- Covers the control board inside a prosthetic shin against drips, fingers and loose leads. A lithium cell sits close by.
- Datum: the middle of the board's top face. The board is 68 x 46 mm with 2 mm corners.
- Four 2.9 mm tapping screws with 5.5 mm heads, at x ±29.5 and y ±9 mm, hold board and lid together.
- Components need 4.5 mm of height.
- Plugs enter from above at (22, 0), (4, 19.5), (-16, -19.5), (-16, 19.5), (21, -19.5) and (21, 19.5). They need openings of 6 x 8, 7 x 6, 13 x 6, 11 x 6, 9 x 6 and 7 x 6 mm.
- One more plug, at (-30.5, -18), enters along the board from the -x end; it is 7 mm wide and 3 mm high.
- 2,000 a year.

A shallow tray with seven openings, needed 2,000 times a year, suits a simple two-part mould. Everything is therefore shaped to come out in one pull. The six upper windows go straight through the roof, and the end plug's notch is open to the rim, so no slide is needed. The walls have 1 degree of draft.

Walls and roof are 1.2 mm thick, with 4.8 mm of room beneath. The wall's inner face lies 0.3 mm outside the board's edge, and the rim ends level with the board's top. The lid stands on four screw wells, 8.6 mm wide, which run into the end walls and stiffen them. The screw heads sink into the wells and clamp just 1.2 mm of plastic on the board, so short screws reach their bosses.

PC-ABS in a V0 grade stops burning by itself, which matters beside a lithium cell.

CAD program (CadQuery, mm):

```python
"""Board lid."""

import cadquery as cq

DRAFT = 1
WELL_BORE = 6.2
SCREW_CLEAR = 3.2
MAIN_BOARD_L = 68
MAIN_BOARD_W = 46
MAIN_BOARD_HOLES = [(x, y) for x in (-29.5, 29.5) for y in (-9, 9)]
BOARD_CORNER = 2
MAIN_SOCKETS = {"BT1": (22, 0), "J2": (4, 19.5), "J3": (-16, -19.5), "J4": (-16, 19.5), "J5": (21, -19.5), "J6": (-30.5, -18), "J7": (21, 19.5)}  # JST SH
LID_WALL, LID_PLAY, LID_ROOM, LID_WELL_D = 1.2, 0.3, 4.8, 8.6
LID_WINDOWS = {"BT1": (6, 8), "J2": (7, 6), "J3": (13, 6), "J4": (11, 6), "J5": (9, 6), "J7": (7, 6)}  # the plugs fill them


def drafted_block(grow, height):
    """The board's outline, grown all round and drawn in towards the top."""
    outline = (
        cq.Sketch()
        .rect(MAIN_BOARD_L + 2 * grow, MAIN_BOARD_W + 2 * grow)
        .vertices()
        .fillet(BOARD_CORNER + grow)
    )
    return cq.Workplane("XY").placeSketch(outline).extrude(height, taper=DRAFT)


def lid_room():
    """Under the lid, between its screw wells, with the notch for the plug that enters along the board from the -x end."""
    room = drafted_block(LID_PLAY, LID_ROOM)
    for x, y in MAIN_BOARD_HOLES:
        well = (
            cq.Workplane("XY")
            .center(1.5 * x, y)
            .slot2D(abs(x) + LID_WELL_D, LID_WELL_D)
            .extrude(LID_ROOM, taper=-DRAFT)
        )
        room = room.cut(well)
    x, y = MAIN_SOCKETS["J6"]
    start = -MAIN_BOARD_L / 2 - 2
    notch = (
        cq.Workplane("YZ")
        .workplane(offset=start)
        .polyline([(y - 3.9, 0), (y - 3.7, 3.4), (y + 3.7, 3.4), (y + 3.9, 0)])
        .close()
        .extrude(x - start)
    )
    return room.union(notch)


top, grow = LID_ROOM + LID_WALL, LID_PLAY + LID_WALL
lid = drafted_block(grow, top).cut(lid_room())

screw_bore = (
    cq.Workplane("XZ")
    .polyline([
        (0, 0),
        (SCREW_CLEAR / 2, 0),
        (SCREW_CLEAR / 2, LID_WALL),
        (WELL_BORE / 2, LID_WALL),
        ((WELL_BORE + 0.2) / 2, top),
        (0, top),
    ])
    .close()
    .revolve(360, (0, 0, 0), (0, 1, 0))
)
for x, y in MAIN_BOARD_HOLES:
    lid = lid.cut(screw_bore.translate((x, y, 0)))

for ref, size in LID_WINDOWS.items():
    lid = lid.cut(cq.Workplane("XY").box(*size, 3 * LID_WALL).translate((*MAIN_SOCKETS[ref], top)))

result = lid
```
